Both ends of a robot's carrier beam need closing, and the same piece should serve front and rear: two per robot, 400 a year. The beam is 70 wide and 82 high; measured from the middle of its end face, M6 threads lie at x ±28, z ±34. Guide rails 20 mm wide run along both sides at mid-height, ending 1 mm short of the front plate.

At the front, a rubber buffer with an M6 stud 10 mm long sits at x 12, z 51 on the inner side and stops the sliding arm. It pushes the plate away from the beam with about 4 kN. At the rear, a stop bar 20 mm thick and as wide as the beam lies on its top and leans on the plate with the same force. A second buffer, in line with the front one, pushes the bar. The arm's underside passes at z 65. Oil and chips are about.

Both loads act about 10 mm above the beam, so the plate grows a tab, 26 mm wide, up to z 63. That stays 2 mm under the arm. In front the tab holds the buffer; turned round at the rear it lies on the other side of the middle, but still behind the full-width stop bar. One part therefore does both jobs.

Thickness is 10 mm, which takes the buffer's whole stud. At the tab's root, 4,000 N x 10 mm over 26 x 10 mm gives 92 MPa, well inside 6061-T6. At the rear the push runs 11 mm beside the tab, so the bar may lean on the tab's near edge alone, 13 mm off its middle. With that twist the root sees about 160 MPa, still inside the alloy's yield of 240 MPa; the bar's own screws keep it from turning. The plate tips about its lower edge, and the upper M6 nearer the buffer then holds about 3.5 kN.

The sides are notched 3 mm deep in line with the rails. Corners have a 3 mm radius, so one 5 mm cutter makes the outline. It is milled from plate in two set-ups and anodised.

CAD program (CadQuery, mm):

```python
"""End plate. Notched in line with the rails. Its tab stands under the arm: in front it carries a buffer, and behind it backs the stop bar.
The brief's z is y here; z = 0 is the face against the beam."""

import cadquery as cq


def pairs(u, *heights):
    return [(side * u, v) for v in heights for side in (-1, 1)]


def corners(width, height):
    return pairs(width / 2, -height / 2, height / 2)


CLEAR = {3: 3.4, 4: 4.5, 5: 5.5, 6: 6.6, 8: 9, 10: 11}
REACH_BUFFER = (25, 25, 6)
CARRIER_W = 70
CARRIER_H = 82
END_PLATE_T, END_SPOTS, END_NOTCH, END_R = 10, corners(56, 68), (3, 22), 3
REACH_BUFFER_SPOT, END_TAB_W, END_TAB_TOP = (12, 51), 26, 63  # the buffer's x and y; the tab's width and top


(x, _), (notch_depth, notch_h) = REACH_BUFFER_SPOT, END_NOTCH

tab = (
    cq.Workplane("XY")
    .center(x, END_TAB_TOP / 2)
    .rect(END_TAB_W, END_TAB_TOP)
    .extrude(END_PLATE_T)
)

notches = (
    cq.Workplane("XY")
    .pushPoints(pairs(CARRIER_W / 2 + notch_depth, 0))
    .rect(4 * notch_depth, notch_h)
    .extrude(END_PLATE_T)
    .edges("|Z")
    .fillet(END_R)
)

result = (
    cq.Workplane("XY")
    .rect(CARRIER_W, CARRIER_H)
    .extrude(END_PLATE_T)
    .union(tab)
    .edges("|Z")
    .fillet(END_R)
    .cut(notches)
    .faces(">Z")
    .workplane(origin=(0, 0, END_PLATE_T))
    .pushPoints(END_SPOTS)
    .hole(CLEAR[6])
    .pushPoints([REACH_BUFFER_SPOT])
    .hole(REACH_BUFFER[2])
)
```
